Each pivot of a drone's camera mount turns on a 4 x 9 x 4 mm ball bearing, which this part holds on a 2 mm plate. The plate has a 12.3 mm hole on the axis and three 3.4 mm holes on a 9.5 mm radius, with screws coming from its inner side; from that inner face the bearing must begin 2 mm out. A pin shoulder of up to 6.3 mm diameter comes from the inner side and may slide as far as the bearing's inner ring, which is 5.6 mm across. Radial load reaches 25 N in a 3 g pull-up, use is outdoors and dry, and sixty are made a year.

A seat and a locating spigot that must share one axis are best turned in one piece, here from 6061.

The spigot is 12 mm in diameter and 2 mm long, so it centres in the plate and ends flush with its inner face. Behind it is a flange of 25 mm diameter and 4 mm thickness. The bearing goes in from outside, into a seat 4 mm deep, and stops against a 2 mm lip exactly where the plate's outer face lies.

The lip's bore is 7.6 mm. It holds the outer ring only and lets the 6.3 mm shoulder through with 0.65 mm all round. The seat is 9.03 mm, a slip fit for retaining compound, since pressing could tighten so small a bearing. Coating is kept out of it.

Three M3 threads run through the flange, with 3.5 mm of metal between them and the seat.

The part in build123d (millimetres):

```python
"""Bearing housing. The spigot's end lies on z = 0, flush with the plate's inner face; the bearing goes in from outside, against a lip."""

import math
from build123d import *

def polar(r, angle):
    return r * math.cos(math.radians(angle)), r * math.sin(math.radians(angle))


PLATE = 2
M3 = 3
EDGE = 0.3  # chamfer of turned ends
BEARING_PLAY = 0.03  # of the pivots' bearings: the outer ring is bonded in, the pin slides in by hand
BEARING_D, BEARING_W = 9, 4  # 684 ZZ, with shields: 4 x 9 x 4
HOUSING_D, HOUSING_T, HOUSING_SPIGOT, HOUSING_LIP, HOUSING_R = 25, 4, 12, 7.6, 9.5
HOUSING_SCREWS = [polar(HOUSING_R, a) for a in (90, 210, 330)]
UP = (Align.CENTER, Align.CENTER, Align.MIN)
DOWN = (Align.CENTER, Align.CENTER, Align.MAX)

with BuildPart() as housing:
    Cylinder(HOUSING_SPIGOT / 2, PLATE, align=UP)
    with Locations((0, 0, PLATE)):
        Cylinder(HOUSING_D / 2, HOUSING_T, align=UP)
    chamfer(housing.edges().group_by(Axis.Z)[0] + housing.edges().group_by(Axis.Z)[-1], EDGE)
    seat = (BEARING_D + BEARING_PLAY) / 2
    with Locations((0, 0, PLATE + HOUSING_T)):
        Cylinder(seat, BEARING_W, align=DOWN, mode=Mode.SUBTRACT)
        Cone(seat, seat + EDGE, EDGE, align=DOWN, mode=Mode.SUBTRACT)
        Hole(HOUSING_LIP / 2)
        with Locations(*HOUSING_SCREWS):
            Hole(M3 / 2)

result = housing.part
```
